This lid keeps room air round the tubes of a 55,000 rpm rotor in a vacuum, and houses a push latch. Heights are from the rotor's foot. A central sleeve offers an M10 x 1.25 thread from 21.8 to 27.9, with a 10 mm relief below it down to 19.8, an 11.5 H7 bore from 28.6 and a seat, 12.1 to 14.4 across, at 35.1. O-rings 71 x 2 and 15 x 1.5 seal on the rotor's collar (70 to 82 across, at 51.5) and boss (15 to 21 across, at 35).

The latch has a 12.7 mm cap, 2.5 proud with its top at 48.65; an M12 x 0.75 ring with its shoulder at 37.25 and an 8.4 mm crown below that, down to 34.2; 8 mm cam blades, moving down to 31.2; a 5.4 mm spring, standing at 22.2; and a 4 mm rod through the bottom. Air lifts with 460 N. Gloved hands close it at 2 N m. Make 500 a year.

The lid spins with the rotor, so it is light and strong: 7075-T6, turned, knurled by milling and anodised.

It seats at 35.1 on the sleeve alone. That sets both seals' heights, 1.6 and 1.2 mm, and a 20% squeeze. The rim stays 0.15 mm clear, so flattening at speed doesn't load the stud. An 11.47 mm pilot centres the lid.

At 2 N m the stud pulls about 1,000 N. With the air's 460 N, its weakest section, 8.2 outside and 5.8 inside at the thread relief, sees about 55 MPa. The web between rim and hub is a dish about 4.3 mm thick, which brings the floor down to the cap.

Stepped bores take the latch from above: 13 for the cap, M12 for the ring with a ledge, 8.6 for the ring's crown and the cam, 5.8 for the spring and 4.2 for the rod. A fine straight knurl round the 82 mm edge gives gloves a grip.

The part in FreeCAD (millimetres):

```python
"""Lid. Its origin is the middle of the rim's lower face."""

import math

import FreeCAD as App
import Part
from FreeCAD import Vector

BODY_H = 51.5
EDGE = 0.3
BOSS_Z = 35
SLEEVE_TOP_Z = 35.1
LID_THREAD = 10
RELIEF_W = 2
RELIEF_DEPTH = 0.9
LID_D, RIM_H, LID_EDGE = 82, 4.5, 0.7
DISH_D, FLOOR_D, DISH_DEPTH, DISH_R = 66, 34, 10, 2
KNURLS, KNURL_R, KNURL_DEPTH = 300, 0.5, 0.2
UNDER_D, HUB_D, RIM_GAP, PILOT_D, PILOT_Z, STUD_END_Z = 68, 24, 0.15, 11.47, 29, 21
CAM_ROOM_D, CAM_ROOM_Z, SPRING_ROOM_D, SPRING_ROOM_Z, ROD_HOLE = 8.6, 30.5, 5.8, 22.2, 4.2
LID_Z = BODY_H + RIM_GAP
LID_FLOOR, LID_HUB, LID_PILOT, LID_END = RIM_H - DISH_DEPTH, SLEEVE_TOP_Z - LID_Z, PILOT_Z - LID_Z, STUD_END_Z - LID_Z
OUTER_CORD = 2
INNER_CORD = 1.5
SQUEEZED = 0.8
OUTER_GLAND, INNER_GLAND = (73, 2.5, SQUEEZED * OUTER_CORD), (15.4, 2.2, SQUEEZED * INNER_CORD)  # bore, width, height
CAP_D = 12.7
CAP_H = 3
PROUD = 2.5
POCKET_PLAY = 0.3
POCKET_EDGE = 0.2
STROKE = 4.4
CAP_TOP_Z = LID_Z + LID_FLOOR + PROUD
PLUG_H = 4
RATCHET_THREAD = 12
POCKET_Z = 41.1
RATCHET_TOP_Z = CAP_TOP_Z - CAP_H - STROKE
PLUG_Z = RATCHET_TOP_Z - PLUG_H


def outline(corners):
    """A closed wire in the XZ plane through corners (x, z) or, if rounded, (x, z, radius). The last one is sharp."""
    points = [Vector(corner[0], 0, corner[1]) for corner in corners]
    edges = []
    last = points[-1]
    for i, corner in enumerate(corners):
        point = points[i]
        if len(corner) == 2:
            edges.append(Part.LineSegment(last, point).toShape())
            last = point
            continue
        radius = corner[2]
        back = (points[i - 1] - point).normalize()
        ahead = (points[i + 1] - point).normalize()
        half = back.getAngle(ahead) / 2
        start = point + back * (radius / math.tan(half))
        end = point + ahead * (radius / math.tan(half))
        middle = point + (back + ahead).normalize() * (radius / math.sin(half) - radius)
        edges.append(Part.LineSegment(last, start).toShape())
        edges.append(Part.Arc(start, middle, end).toShape())
        last = end
    return Part.Wire(edges)


def groove(gland, z, face_z):
    """The corners of an O-ring groove, from the bore outwards, open at face_z."""
    bore, width, height = gland
    inner, outer, top = bore / 2, bore / 2 + width, z - LID_Z + height
    return [(inner, face_z), (inner, top), (outer, top), (outer, face_z)]


def lid_section():
    rim, hub, pilot, stud = LID_D / 2, HUB_D / 2, PILOT_D / 2, LID_THREAD / 2
    neck = -(UNDER_D - HUB_D) * DISH_DEPTH / (DISH_D - FLOOR_D)
    pocket = (CAP_D + POCKET_PLAY) / 2
    corners = [
        (stud - RELIEF_DEPTH, LID_END), (stud, LID_END + RELIEF_DEPTH),
        # Thread relief, and grooves for the outer and the inner O-ring
        (stud, LID_PILOT - RELIEF_W), (stud - RELIEF_DEPTH, LID_PILOT - RELIEF_W), (stud - RELIEF_DEPTH, LID_PILOT),
        (pilot - EDGE, LID_PILOT), (pilot, LID_PILOT + EDGE), (pilot, LID_HUB, EDGE),
        *groove(INNER_GLAND, BOSS_Z, LID_HUB),
        (hub - EDGE, LID_HUB), (hub, LID_HUB + EDGE), (hub, neck, DISH_R), (UNDER_D / 2, 0),
        *groove(OUTER_GLAND, BODY_H, 0),
        (rim - EDGE, 0), (rim, EDGE), (rim, RIM_H - LID_EDGE), (rim - LID_EDGE, RIM_H),
        (DISH_D / 2, RIM_H), (FLOOR_D / 2, LID_FLOOR, DISH_R),
        # The cap's pocket, the ratchet ring's thread, relief and ledge, rooms for cam and spring, the rod's hole
        (pocket + POCKET_EDGE, LID_FLOOR), (pocket, LID_FLOOR - POCKET_EDGE), (pocket, POCKET_Z - LID_Z),
        (RATCHET_THREAD / 2, POCKET_Z - LID_Z), (RATCHET_THREAD / 2, PLUG_Z - LID_Z),
        (CAM_ROOM_D / 2, PLUG_Z - LID_Z), (CAM_ROOM_D / 2, CAM_ROOM_Z - LID_Z),
        (SPRING_ROOM_D / 2, CAM_ROOM_Z - LID_Z), (SPRING_ROOM_D / 2, SPRING_ROOM_Z - LID_Z),
        (ROD_HOLE / 2, SPRING_ROOM_Z - LID_Z), (ROD_HOLE / 2, LID_END),
    ]
    return Part.Face(outline(corners))


def knurled_bar(z, height):
    """A bar with the knurl's flutes all around, which meet in ridges just outside the rim."""
    half = math.pi / KNURLS
    root = LID_D / 2 - KNURL_DEPTH
    centre = root + KNURL_R
    ridge = centre * math.cos(half) - math.sqrt(KNURL_R**2 - (centre * math.sin(half))**2)

    def polar(radius, angle):
        return Vector(radius * math.cos(angle), radius * math.sin(angle), z)

    flutes = [Part.Arc(polar(ridge, (2 * i - 1) * half), polar(root, 2 * i * half), polar(ridge, (2 * i + 1) * half)).toShape()
              for i in range(KNURLS)]
    return Part.Face(Part.Wire(flutes)).extrude(Vector(0, 0, height))


lid = lid_section().revolve(Vector(0, 0, 0), Vector(0, 0, 1), 360)
# Straight knurl
lid = lid.common(knurled_bar(LID_END - 1, RIM_H - LID_END + 2))

result = lid
Part.show(result)
```
